Inside a robot's wrist, a pair of mitre gears turns the drive through 90°. A short shaft takes it from the second gear to the tool axis's reducer.

Positions in mm along the shaft from the point where the two gear axes cross:

- Mitre gear, bore 6: hub from 6 to 19.5, M3 set screw at 15.5.
- Ball bearings 6 × 13 × 5 at 19.5 to 24.5 and at 30 to 35. The second is fitted on the shaft before the shaft goes in.
- Lip seal for a 6 mm shaft at 25 to 27.
- Reducer's wave generator, bore 6: hub from 40.5 to 51, M3 set screw at 48.7.
- Both hubs have a 2 mm keyway, a quarter turn from the set screw.
- 0.48 N m at peak, both ways, at up to 5,600 rpm, in grease.
- 800 a year.

Both hubs and both bearings have a 6 mm bore, so the shaft is 6 mm nearly all along, turned from C45. Torsion is low: on the 4.8 mm left under a keyway it is 480 N mm / (π × 4.8³ / 16) = 22 MPa.

One collar of 8 mm runs from 35 to 40.5. The second bearing stands against one side of it and the wave generator against the other, so no spacer is needed. Behind the collar the shaft is ground to 6 k5, which is 6.001 to 6.006 mm. A bearing's bore is up to 0.008 mm under 6, so the press is about 0.008 mm on average and leaves the balls a little play. The program draws this press as a shaft of 6.008 mm. Ground to that size, the shaft would press by 0.012 mm on average and take up the play.

The lip seal needs a hard, smooth track: soft C45 stays well under the usual 45 HRC and wears under the lip. So 24 to 28 is induction-hardened to at least 45 HRC, then plunge-ground to Ra 0.2 to 0.8. The mitre gear's keyway and flat pass through the lip when the shaft goes in, and sharp edges could cut it. The keyway's rim therefore has a 45° chamfer, 0.3 mm wide at the ends and 0.1 mm along the sides, and the flat's ends slope at 45°. The flat's long sides meet the round at a blunt 146° and are only deburred.

Reversing torque would work a set screw loose, so keys carry it. Each keyway takes a key 2 × 2 × 8 and is 1.2 mm deep. The key's side bears 160 N / (0.8 × 6) = 33 MPa. The set screws only hold the hubs along the shaft, on two flats 0.5 mm deep. The shaft runs from 7 to 51, 44 mm long.

CAD program (build123d, mm):

```python
"""J6 shaft. From the mitre gears to the J6 wave generator."""

import math
from collections import namedtuple
from build123d import *

LEAD = 0.5  # lead-in chamfer
SMALL_PRESS = 0.008
PITCH = {2: 0.4, 2.5: 0.45, 3: 0.5, 4: 0.7, 5: 0.8, 6: 1, 8: 1.25, 10: 1.5, 12: 1.75}
Reducer = namedtuple("Reducer", "size d flange body_d body length out_d pcd screws screw out_pcd out_screws out_screw pilot spline cup hub_d hub bore pin race roller")
SIZE_14 = Reducer(14, 51, 18, 41, 30, 30.5, 30, 45.5, 6, 2.5, 17, 6, 4, 38, 6, 24, 14, 13, 6, 3, 30, 2.4)
FLAT = 0.5  # flat for a set screw
PILOT_H = 2  # spigots that centre a reducer, at its input and its output
MITRE_SET = 15.5
MITRE_KEY = 13.5
WAVE_KEY = 7.8
SMALL_BEARING = (6, 13, 5)
KEY_W = 2
KEY_L = 8
KEY_SINK = 1.2
EDGE_BREAK = 0.3  # on the edges that pass through the lip seal
CROSS_SEAT = 38
J6_SEAT = 38
J6_BEARING_X = 30
CROSS_SHAFT_L = 31
X = Vector(1, 0, 0)
Y = Vector(0, 1, 0)


def tan(angle):
    return math.tan(math.radians(angle))


def across(y, side=1, x=0, z=0):
    return Plane((x, y, z), X, Y * side)


def ahead(x, side=1, y=0, z=0):
    return Plane((x, y, z), Y, X * side)


def outline(corners, plane=Plane.XY):
    """A face through corners (u, v) or (u, v, radius)."""
    with BuildSketch() as sketch:
        with BuildLine():
            Polyline(*[corner[:2] for corner in corners], close=True)
        make_face()
        for u, v, radius in (corner for corner in corners if len(corner) == 3):
            fillet(sketch.vertices().sort_by_distance((u, v, 0))[0], radius)
    return plane * sketch.face()


def oblong(u0, u1, v0, v1, radius=0, plane=Plane.XY):
    return outline([(u, v, radius) if radius else (u, v) for u, v in ((u0, v0), (u1, v0), (u1, v1), (u0, v1))], plane)


def prism(face, way):
    return Solid.extrude(face, way)


def turned(profile, plane=Plane.XY):
    """A profile of (radius, height) or (radius, height, fillet) revolved about the plane's normal."""
    with BuildPart() as body:
        revolve(outline(profile, Plane.XZ), Axis.Z)
    return plane * body.solid()


Cut = namedtuple("Cut", "name kind out where d depth")


def hole_profile(kind, d, depth):
    r = d / 2
    if kind == "tap":
        core, floor = r - PITCH[d] / 2, depth + 2 * PITCH[d]
        return [(0, 0), (r, 0), (r, -depth), (core, -depth), (core, -floor), (0, -floor - core * tan(20))]
    if kind == "ream":
        return [(0, 0), (r, 0), (r, -depth), (r - 0.1, -depth), (r - 0.1, -depth - 0.6), (0, -depth - 0.6 - (r - 0.1) * tan(20))]
    if kind == "bore":
        return [(0, 0), (r + LEAD, 0), (r, -LEAD), (r, -depth), (0, -depth)]
    return [(0, 0), (r, 0), (r, -depth), (0, -depth - r * tan(20) * (kind == "drill"))]


def removed(cut):
    """The metal that a feature takes away."""
    if cut.kind in ("face", "pocket", "groove", "keyway"):
        return [prism(floor, cut.out * cut.depth) for floor in cut.where]
    if cut.kind == "slot":
        return [prism(floor, cut.out * -cut.depth) for floor in cut.where]
    hole = turned(hole_profile(cut.kind, cut.d, cut.depth))
    return [Plane(spot, z_dir=cut.out) * hole for spot in cut.where]


def stepped(outside, inside, edge=LEAD):
    """The profile of a turned piece from its steps (diameter, from, to), each outer corner chamfered."""
    corners = [(d / 2, z) for d, *ends in outside for z in ends] + [(d / 2, z) for d, *ends in inside[::-1] for z in ends[::-1]]
    profile = []
    for before, corner, after in zip(corners[-1:] + corners, corners, corners[1:] + corners):
        come, go = Vector(corner) - Vector(before), Vector(after) - Vector(corner)
        size = min(edge, 0.4 * come.length, 0.4 * go.length)
        if corner[0] and come.cross(go).Z > 0:
            profile += [tuple(Vector(corner) + way.normalized() * size)[:2] for way in (-come, go)]
        else:
            profile.append(corner)
    return profile


def flat(z0, z1):
    """A flat for a set screw on a 6 mm shaft."""
    return Cut("flat", "groove", X, [oblong(-6, 6, z0, z1, 0, ahead(SMALL_BEARING[0] / 2 - FLAT))], z1 - z0, FLAT + 0.1)


def keyway(d, z, side=1):
    """The seat of a key in a shaft, a quarter turn from the flat."""
    with BuildSketch(across(side * (d / 2 - KEY_SINK), side, 0, z)) as floor:
        SlotOverall(KEY_L, KEY_W, rotation=90)
    return Cut("keyway", "keyway", Y * side, [floor.sketch.face()], KEY_W, KEY_SINK + 0.1)


def j6_shaft_profile():
    (d, _, width), rear, front = SMALL_BEARING, CROSS_SEAT - CROSS_SHAFT_L, J6_SEAT + SIZE_14.hub
    collar = (J6_BEARING_X + width, J6_SEAT + PILOT_H + 0.5)
    return stepped([(d + SMALL_PRESS, rear, collar[0]), (8, *collar), (d, collar[1], front)], [(0, rear, front)], 0.3)


def j6_shaft_cuts():
    return [flat(MITRE_SET - 2, MITRE_SET + 2), flat(J6_SEAT + set_screw_z(SIZE_14) - 2.2, J6_SEAT + set_screw_z(SIZE_14) + 1.8),
            keyway(SMALL_BEARING[0], MITRE_KEY), keyway(SMALL_BEARING[0], J6_SEAT + WAVE_KEY)]


def set_screw_z(gear):
    return gear.hub - 2.3


def edge_breaks():
    """What breaks the edges of the mitre gear's keyway and flat, which pass through the lip seal when the shaft goes in."""
    r, z0, z1 = SMALL_BEARING[0] / 2, MITRE_SET - 2, MITRE_SET + 2
    floor = r - FLAT
    with BuildPart() as rim:  # a 45 degree flare round the keyway
        for rise in (-EDGE_BREAK, 2 * EDGE_BREAK):
            with BuildSketch(across(r - EDGE_BREAK + rise, 1, 0, MITRE_KEY)):
                SlotOverall(KEY_L + 2 * rise, KEY_W + 2 * rise, rotation=90)
        loft(ruled=True)
    ends = outline([(floor, z0), (floor, z1), (floor + 1, z1 + 1), (floor + 1, z0 - 1)], across(2, -1))  # the flat's ends slope at 45 degrees
    return [rim.part, prism(ends, Y * -4)]


# The lip seal's track, from 24 to 28, is induction-hardened to at least 45 HRC, then plunge-ground to Ra 0.2 to 0.8.
profile = j6_shaft_profile()
cuts = j6_shaft_cuts()
breaks = edge_breaks()

with BuildPart() as piece:
    revolve(outline(profile, Plane.XZ), Axis.Z)
    for cut in cuts:
        add(removed(cut), mode=Mode.SUBTRACT)
    add(breaks, mode=Mode.SUBTRACT)

result = piece.part
```
